- A handle that a patient holds while a machine moves the arm; the hand may rest in it for an hour.
- Datum: the axis of the rod that carries it, where it crosses the handle's own axis at right angles.
- The rod is steel, 8 mm, and comes from the side away from the wrist, between the first and second finger. It ends 8 mm past the handle's axis.
- The rod has a 3 mm cross hole on the handle's axis, square to both axes.
- The handle must neither turn on the rod nor pull off it.
- Load: 100 N in any direction, anywhere along the handle.
- Wiped with disinfectant after each patient.
- 300 a year.

Bare skin and disinfectant call for a smooth solid with no coat, so I turn it from acetal rod, end for end.

It is 28 mm across and 106 long. It reaches 64 mm below the rod, for three fingers, and 42 mm above, for the first finger. The ends are rounded to 12 mm so that they don't press into the palm.

The rod enters 22 mm deep, in an 8 mm hole drilled from the side, and stops before the palm's face. If 100 N pulls at the lower end, 6.4 N m levers the rod in its hole, where it bears on all 22 mm: 6 x 6,400 / (8 x 22²) = 10 MPa, which acetal stands.

A hole right across takes a 3 mm pin through handle and rod. A sideways pull at the lower end twists it hardest: 6.4 N m about the rod puts some 17 MPa on the plastic at the pin's ends.

A wipe must reach all of the handle. A pin 26 mm long would leave a pit 1 mm deep at each end, and a recess round the rod's mouth would leave a nook as deep. So the rod's hole has no recess, and the pin is a solid one of hardened stainless steel, 3 x 28 mm, pressed in flush. A solid pin has no spring to hold it, so its hole in the handle is 2.95 mm; the rod's is 3.

CAD program (CadQuery, mm):

```python
"""Grip."""

import math
import cadquery as cq

ROD_D = 8
ROD_DEPTH = 22
GRIP_PIN = (3, 28)  # solid, and flush at both ends
PIN_PRESS = 0.05  # the pin's hole is that much narrower than the pin
GRIP_D = 28
GRIP_LOW = -64
GRIP_TOP = 42
GRIP_END_R = 12
CARBIDE_POINT = 140


def drilled(x, d, depth, point=CARBIDE_POINT):
    """A blind hole along -x that ends in the drill's point."""
    tip = d / 2 / math.tan(math.radians(point / 2))
    return (
        cq.Workplane("XY")
        .polyline([(x, 0), (x, d / 2), (x - depth, d / 2), (x - depth - tip, 0)])
        .close()
        .revolve(360, (0, 0, 0), (1, 0, 0))
    )


R = GRIP_D / 2
grip = (
    cq.Workplane("XZ")
    .moveTo(0, GRIP_LOW)
    .lineTo(R - GRIP_END_R, GRIP_LOW)
    .tangentArcPoint((R, GRIP_LOW + GRIP_END_R), relative=False)
    .lineTo(R, GRIP_TOP - GRIP_END_R)
    .tangentArcPoint((R - GRIP_END_R, GRIP_TOP), relative=False)
    .lineTo(0, GRIP_TOP)
    .close()
    .revolve(360, (0, 0, 0), (0, 1, 0))
)
grip = grip.cut(drilled(R, ROD_D, ROD_DEPTH + 1))
grip = grip.cut(cq.Workplane("XZ").circle((GRIP_PIN[0] - PIN_PRESS) / 2).extrude(GRIP_D, both=True))

result = grip
```
